- Carries the load of the wearer's left hand (right as seen from the front) over the shoulder, from a socket behind it to a strap ahead of it.
- Datum: centre of the socket's mouth; z along the socket, x forward, y outward. The socket leans 19 degrees outward from upright.
- Socket: bore 22.2 mm, 52 mm deep, bonded; the boom goes 50 mm in. A 6 mm pin crosses it along y, at x = 1.5, z = -18.
- Strap point: x = 251, y = 19, z = 146. A head on the boom's end puts it 28 mm past that end. The head must point forward, 16 degrees outward as seen along z and 27 degrees up toward z.
- The head takes a 22 mm round end, 22 mm deep, with a 4 mm pin 11 mm from the end. The pin runs along (x, y, z) = (-0.48, 0.71, 0.52), which sets how the head is turned on the boom.
- A collar stands 3 mm above the mouth.
- Load: 147 N straight down, also in a 45 degree stoop; 294 N at proof, upright.
- Outdoors. 2,000 a year.

Both ends take a 22 mm round, so one bent tube does the job without joints. I use 6061-T6 with a 1.5 mm wall; its section modulus is 464 mm³.

- Stoop: 147 N × 0.27 m = 40 N m, 86 MPa.
- Proof: 294 N × 0.25 m = 74 N m, 159 MPa, against a yield of 240.

The bends go slightly oval and will see more, so the proof test must watch them.

The tube starts with 68 mm straight: 50 in the socket and 18 free, so the bend clears the collar. A 79 degree bend then carries it forward, still rising 11 degrees. After 118 mm a second bend of 22 degrees turns the end up and outward to the head's direction. Both bends have a 70 mm radius, 3.2 tube diameters, and share one bending die. They stretch the tube's outer side by 11 / 70 = 16%, and T6 cracks at about 10%, so the tube must be bent in the softer T4 temper and aged to T6 afterwards.

The socket pin's 6.2 mm hole runs sideways near the neutral axis, where forward bending stresses it least.

The part in build123d (millimetres):

```python
"""Right boom. Its foot lies on z = 0; the socket's mouth, the brief's datum, is at z = 50."""

from build123d import *

LEFT, RIGHT = SIDES = (-1, 1)
BOOM_D = 22
BOOM_WALL = 1.5
SOCKET_DEPTH = 50
BOOM_PIN_HOLE_D = 6.2
BOOM_PIN_DOWN = 18
BOOM_PIN_OFF = 1.5  # ahead of the axis on the right, behind it on the left: each boom pins one way only, in its own socket
BOOM_FOOT, BOOM_R, BOOM_BEND, BOOM_MID, BOOM_TURN, BOOM_FLARE, BOOM_TIP, HEAD_ROLL = 68, 70, 79, 118, 139, 22, 34, -98
HEAD_PIN_D = 4
HEAD_PIN_BACK = 11
BOOM_BENT = Pos(BOOM_R, 0, BOOM_FOOT) * Rot(0, BOOM_BEND, 0) * Pos(-BOOM_R, 0, BOOM_MID)
BOOM_END = {side: Plane(BOOM_BENT * Rot(0, 0, side * BOOM_TURN) * Pos(BOOM_R, 0, 0) * Rot(0, BOOM_FLARE, 0) * Pos(-BOOM_R, 0, BOOM_TIP)
                        * Rot(0, 0, side * HEAD_ROLL) * Rot(0, -90, 0)) for side in SIDES}


def tube(start, heading, toward, steps, d, wall):
    """A bent tube. steps: lengths, and bends (angle, radius, turn about the tube before the bend)."""
    place, edges = Plane(start, toward, heading).location, []
    for step in steps:
        if isinstance(step, tuple):
            angle, r, turn = step
            spots = [place * Rot(0, 0, turn) * Pos(r, 0, 0) * Rot(0, angle * k / 2, 0) * Pos(-r, 0, 0) for k in range(3)]
            edges.append(Edge.make_three_point_arc(*(spot.position for spot in spots)))
        else:
            spots = [place, place * Pos(0, 0, step)]
            edges.append(Edge.make_line(*(spot.position for spot in spots)))
        place = spots[-1]
    with BuildPart(mode=Mode.PRIVATE) as stock:
        with BuildSketch(Plane(start, toward, heading)):
            Circle(d / 2)
            if wall:
                Circle(d / 2 - wall, mode=Mode.SUBTRACT)
        sweep(path=Wire(edges))
    return stock.part


BOOM_START = (0, 0, 0), (0, 0, 1), (1, 0, 0)
BOOM_STEPS = {side: [BOOM_FOOT, (BOOM_BEND, BOOM_R, 0), BOOM_MID, (BOOM_FLARE, BOOM_R, side * BOOM_TURN), BOOM_TIP] for side in SIDES}
side = RIGHT

with BuildPart() as boom:
    add(tube(*BOOM_START, BOOM_STEPS[side], BOOM_D, BOOM_WALL))
    with Locations((side * BOOM_PIN_OFF, 0, SOCKET_DEPTH - BOOM_PIN_DOWN)):
        Cylinder(BOOM_PIN_HOLE_D / 2, 2 * BOOM_D, rotation=(90, 0, 0), mode=Mode.SUBTRACT)
    with Locations(BOOM_END[side]), Locations((-HEAD_PIN_BACK, 0, 0)):
        Cylinder(HEAD_PIN_D / 2, 2 * BOOM_D, rotation=(90, 0, 0), mode=Mode.SUBTRACT)

result = boom.part
```
